This part joins a small drone motor to the pod at the end of its arm; 200,000 a year. Datum: the motor's seat and the rotor axis, angles from the arm.

Motor: base 11.2 mm across, 1.4 mm thick, three M1.4 holes on a 6.6 mm circle at 60, 180 and 300 degrees. Air inlets at 120 and 240. Three leads leave at 0 degrees with a 4.2 x 1.2 mm plug, fitted beforehand. The can, 13.5 mm across, turns from 2 mm above the seat.

Pod: 17 mm outside, 14.6 mm bore, rim 1.1 mm above the seat. A 1 mm rib at 180 degrees stands in from the bore to radius 6.5. A ledge 8.4 mm below the seat, 1.2 mm thick, has a hole 1.2 mm toward the arm for a 1.4 x 5 mm screw from below.

Loads: 10 N upward in a knock, 4 mN m of torque. The motor runs warm.

A shallow dish fits between motor and pod. I mould it in glass-filled nylon, which stays stiff in a 1.1 mm floor beside a warm motor.

A 14.5 mm spigot centres it in the pod, and a 17 mm rim sits on the pod's edge, flush outside. The rim rises 2.4 mm above the seat, just past the can's lower edge, with 0.3 mm of air round the can.

A keyway takes the pod's rib and so the torque: 4 mN m at 7 mm is only 0.6 N. One post reaches down to the ledge for the screw, which bites 3.8 mm. At 10 N the thread sees 10 / (π × 1.4 × 3.8) = 0.6 MPa.

Toward the arm, a window 5 mm wide lets the plug drop through before the motor is screwed down; only the rim bridges it. Two 3 mm windows lie under the motor's air inlets. All windows widen downward, so they release in the line of draw.

The model, in FreeCAD:

```python
"""Motor mount. A dish for the motor; its rim is the bright ring on the pod. z = 0 is the motor's seat."""

import math

import FreeCAD as App
import Part
from FreeCAD import Vector

WALL = 1.2
LEAD = 0.3  # lead-in chamfer of bores and pins
POD_D = 17
POD_TOP = 33.7
STUB_OFFSET = 1.2
STUB_SEAT = 23
PILOT = 1.12
CLEAR = 1.6
BOSS_D = 3.1
RIB = 1
KEY_X = -6.5
MOTOR_Z = 32.6
MOTOR_PCD = 6.6
BASE_D = 11.2
CAN_D = 13.5
MOUNT_FLOOR, MOUNT_RIM = 1.1, 35
WINDOW_X, WINDOW_W = 3.7, 5  # the motor's plug drops straight through this window in its mount


def post(x, y, z0, z1, d, taper):
    """A round boss or core pin, d across at z0, that narrows toward z1."""
    length = abs(z1 - z0)
    return Part.makeCone(d / 2, d / 2 - length * math.tan(math.radians(taper)), length, Vector(x, y, z0), Vector(0, 0, z1 - z0))


def slab(x0, x1, y0, y1, z0, z1, taper):
    """A rib or pocket, to size at z0, that narrows toward z1."""
    lean = abs(z1 - z0) * math.tan(math.radians(taper))
    ends = []
    for g, z in ((0, z0), (lean, z1)):
        corners = [(x0 + g, y0 + g), (x1 - g, y0 + g), (x1 - g, y1 - g), (x0 + g, y1 - g), (x0 + g, y0 + g)]
        ends.append(Part.makePolygon([Vector(x, y, z) for x, y in corners]))
    return Part.makeLoft(ends, True, True)


def turned(*points):
    """A profile of (radius, z), revolved about z."""
    profile = Part.makePolygon([Vector(r, 0, z) for r, z in points + points[:1]])
    return Part.Face(profile).revolve(Vector(0, 0, 0), Vector(0, 0, 1), 360)


def bore(x, y, z0, z1, d):
    """A hole with a lead-in at its mouth at z0."""
    way = math.copysign(1, z1 - z0)
    return turned((0, z0), (d / 2 + LEAD, z0), (d / 2, z0 + way * LEAD), (d / 2, z1), (0, z1)).translated(Vector(x, y, 0))


MOTOR_HOLES = [(MOTOR_PCD / 2 * math.cos(a), MOTOR_PCD / 2 * math.sin(a)) for a in map(math.radians, (60, 180, 300))]


def mount_windows():
    """Below the rim: the window for the leads, two for air under the motor's inlets, and the keyway."""
    ledge = POD_TOP - MOTOR_Z
    air = slab(WINDOW_X + 0.3, BASE_D / 2, -1.5, 1.5, ledge, -3, -3)
    return [slab(WINDOW_X, POD_D / 2 + 1, -WINDOW_W / 2, WINDOW_W / 2, ledge, -3, -3),
            air.rotated(Vector(0, 0, 0), Vector(0, 0, 1), 120),
            air.rotated(Vector(0, 0, 0), Vector(0, 0, 1), 240),
            slab(-POD_D / 2 - 1, KEY_X + 0.7, -RIB / 2 - 0.08, RIB / 2 + 0.08, ledge, -3, -9)]


spigot, ledge, rim, gap = POD_D / 2 - WALL - 0.05, POD_TOP - MOTOR_Z, MOUNT_RIM - MOTOR_Z, CAN_D / 2 + 0.3
foot = STUB_SEAT + WALL - MOTOR_Z

mount = turned((0, -MOUNT_FLOOR), (spigot - 0.45, -MOUNT_FLOOR), (spigot - 0.04, -MOUNT_FLOOR + 0.5), (spigot, ledge), (POD_D / 2, ledge), (POD_D / 2 - 0.03, rim - 0.6),
               (POD_D / 2 - 0.6, rim), (gap + 0.04, rim), (gap, ledge + 0.55), (BASE_D / 2 + 0.5, ledge + 0.5), (BASE_D / 2 + 0.4, 0), (0, 0))
mount = mount.fuse(post(STUB_OFFSET, 0, foot, -0.5, BOSS_D - 0.2, -0.8)).removeSplitter()

for tool in [*mount_windows(), bore(STUB_OFFSET, 0, foot, -MOUNT_FLOOR, PILOT)]:
    mount = mount.cut(tool)

leads = slab(WINDOW_X, POD_D / 2, -WINDOW_W / 2, WINDOW_W / 2, ledge, rim, -3)
mount = mount.cut(leads.common(post(0, 0, ledge, rim, 2 * gap - 0.1, -1)))  # only the rim bridges the leads

for x, y in MOTOR_HOLES:
    mount = mount.cut(Part.makeCylinder(CLEAR / 2, MOUNT_FLOOR + 2, Vector(x, y, -MOUNT_FLOOR - 1)))

result = mount.removeSplitter()
Part.show(result)
```
